Design the mount for the servo motor that turns a wafer chuck's spindle by toothed belt. Zero is the spindle's axis, at the height of the motor's flange.

- Carriage: a flat face 22 mm to the right, with M4 threads 20 mm in front and behind, 34 mm down.
- Motor: hangs shaft up, 6.4 mm left and 45.6 mm behind. Flange 40 mm square, pilot 30 x 2.5 mm, two M4 holes on a 46 mm circle, rear left and front right at 45°.
- Belt: runs 20.5 mm up and pulls up to 70 N. It needs 2.5 mm of take-up either way.
- Rotary union: its 12 mm square body hangs on the spindle's axis, through the flange's height, and must not turn with the spindle.
- Spindle pulley: its hub starts 9 mm up.
- Earth lug: M4, from below, 18 mm left and 10 mm behind.

We make 300 a year.

Belt tensioning, motor seat and the union's anti-turn stop all fit in one bent angle. It is 3 mm DC01, laser-cut, bent and nickel-plated: a shelf over the motor's flange and a leg down the carriage's face, 98 mm long.

The leg has two slots, 4.2 mm wide, that give 2.5 mm of shift either way. It stands in the plane of the belt's pull, so it is loaded on edge. At the belt, 54.5 mm above the screws, 70 N makes 3.8 N m, or 95 N at each of two screws 40 mm apart.

The union's body passes through an opening 13 mm wide and 18 mm long. The sides stop it turning with 0.5 mm of play, and the length lets the shelf shift.

The pilot's hole is 30.4 mm. Motor and earth lug are screwed from below into M4 clinch nuts, which need a sheet softer than themselves; hence DC01. The nuts stay under the pulley's hub.

The model, in build123d:

```python
"""Motor shelf. Carries the spin motor, slides in its slots to tension the belt, and keeps the rotary union from turning. Origin on the spindle's axis, on the motor's seat."""

import math
from build123d import *

UP = (0, 0, 1)
SIDES = (1, -1)


def span(size, middle=0):
    return middle - size / 2, middle + size / 2


def circle_of(d, count, start=0, u=0, v=0):
    turns = [math.radians(start + 360 * k / count) for k in range(count)]
    return [(u + d / 2 * math.cos(t), v + d / 2 * math.sin(t)) for t in turns]


def shifted(points, u, v):
    return [(a + u, b + v) for a, b in points]


def on_z(z, points):
    return [(x, y, z) for x, y in points]


CLINCH = {3: (4.2, 6.3, 1.5), 4: (5.4, 7.9, 2)}  # shank, body, height
GAP = 0.2
WALL_X = 50
RAIL_SINK = 1
GUIDE_H = 13
RAIL_X = WALL_X + RAIL_SINK
SCREW_X = RAIL_X - GUIDE_H
CARRIAGE_T = 16
MOTOR_PILOT = 30
MOTOR_SCREWS = circle_of(46, 2, 45)
BRACKET_W = 2 * (SCREW_X - CARRIAGE_T)
SWIVEL_W = 12
BELT_CENTRES = 46
BELT_ANGLE = 98
SPIN_MOTOR_Z, SPIN_MOTOR_AT = 84, circle_of(2 * BELT_CENTRES, 1, BELT_ANGLE)[0]  # the height, like that in SHELF_SCREWS, from the machine's underside; the place from the spindle's axis
SPIN_MOTOR_SCREWS = shifted([(-y, x) for x, y in MOTOR_SCREWS], *SPIN_MOTOR_AT)  # its sockets lie in front and open to the left
SHELF_T, SHELF_EDGE, SHELF_Y, SHELF_LEG, SHELF_R = 3, -30, (-29, 69), 41, 3
SHELF_SCREWS, SHELF_SLOT_W, BELT_TAKE_UP, SHELF_STUD = [(s * 20, 50) for s in SIDES], 4.2, 2.5, (-18, 10)


def seat(at, out, x_dir=None):
    """The place of a part whose own z axis points along out."""
    return Plane(origin=at, z_dir=out, x_dir=x_dir).location


def boss(points, along, d, length, mode=Mode.ADD):
    with Locations(*[seat(p, along) for p in points]):
        Cylinder(d / 2, length, align=(Align.CENTER, Align.CENTER, Align.MIN), mode=mode)


def bore(points, along, d, depth):
    """Through holes, or flat-bottomed ones."""
    boss(points, along, d, depth, Mode.SUBTRACT)


def prism(section, axis, limits, mode=Mode.ADD):
    """Extrudes a section between two coordinates. It is drawn in y, z for "X"; x, z for "Y"; x, y for "Z"."""
    low, high = sorted(limits)
    plane = {"X": Plane.YZ.offset(low), "Y": Plane.XZ.offset(-high), "Z": Plane.XY.offset(low)}[axis]
    extrude(plane * section, amount=high - low, dir=plane.z_dir, mode=mode)


def rectangle(u, v, radius=0, corner=0):
    with BuildSketch() as section:
        with Locations((sum(u) / 2, sum(v) / 2)):
            Rectangle(abs(u[1] - u[0]), abs(v[1] - v[0]))
        if radius:
            fillet(section.vertices(), radius)
        if corner:
            chamfer(section.vertices(), corner)
    return section.sketch


def folded(points, t):
    """The section of a sheet whose middle runs through points; every bend has an inside radius of t."""
    points = [Vector(p) for p in points]
    ways = [(b - a).normalized() for a, b in zip(points, points[1:])]
    with BuildSketch() as section:
        with BuildLine():
            ends = []
            for side in SIDES:
                offs = [Vector(-w.Y, w.X) * (side * t / 2) for w in ways]
                here = start = points[0] + offs[0]
                for corner, a, b, off_a, off_b in zip(points[1:], ways, ways[1:], offs, offs[1:]):
                    back = 1.5 * t * math.tan(math.radians(a.get_angle(b)) / 2)
                    Line(here, corner - a * back + off_a)
                    here = corner + b * back + off_b
                    TangentArc(corner - a * back + off_a, here, tangent=a)
                Line(here, points[-1] + offs[-1])
                ends.append((start, points[-1] + offs[-1]))
            for a, b in zip(*ends):
                Line(a, b)
        make_face()
    return section.sketch


half, face = SHELF_T / 2, BRACKET_W / 2
with BuildPart() as shelf:
    prism(folded([(SHELF_EDGE, half), (face - half, half), (face - half, -SHELF_LEG)], SHELF_T), "Y", SHELF_Y)
    fillet(shelf.edges().filter_by(Axis.Z).group_by(Axis.X)[0] + shelf.edges().filter_by(Axis.X).group_by(Axis.Z)[0], SHELF_R)
    bore(on_z(0, [SPIN_MOTOR_AT]), UP, MOTOR_PILOT + 2 * GAP, SHELF_T)
    bore(on_z(0, [*SPIN_MOTOR_SCREWS, SHELF_STUD]), UP, CLINCH[4][0], SHELF_T)
    prism(rectangle(span(SWIVEL_W + 1), span(SWIVEL_W + 1 + 2 * BELT_TAKE_UP), radius=half), "Z", (0, SHELF_T), Mode.SUBTRACT)
    with BuildSketch(Plane.YZ.offset(face)):
        with Locations(*shifted(SHELF_SCREWS, 0, -SPIN_MOTOR_Z)):
            SlotCenterToCenter(2 * BELT_TAKE_UP, SHELF_SLOT_W)
    extrude(amount=-SHELF_T, mode=Mode.SUBTRACT)

result = shelf.part
```
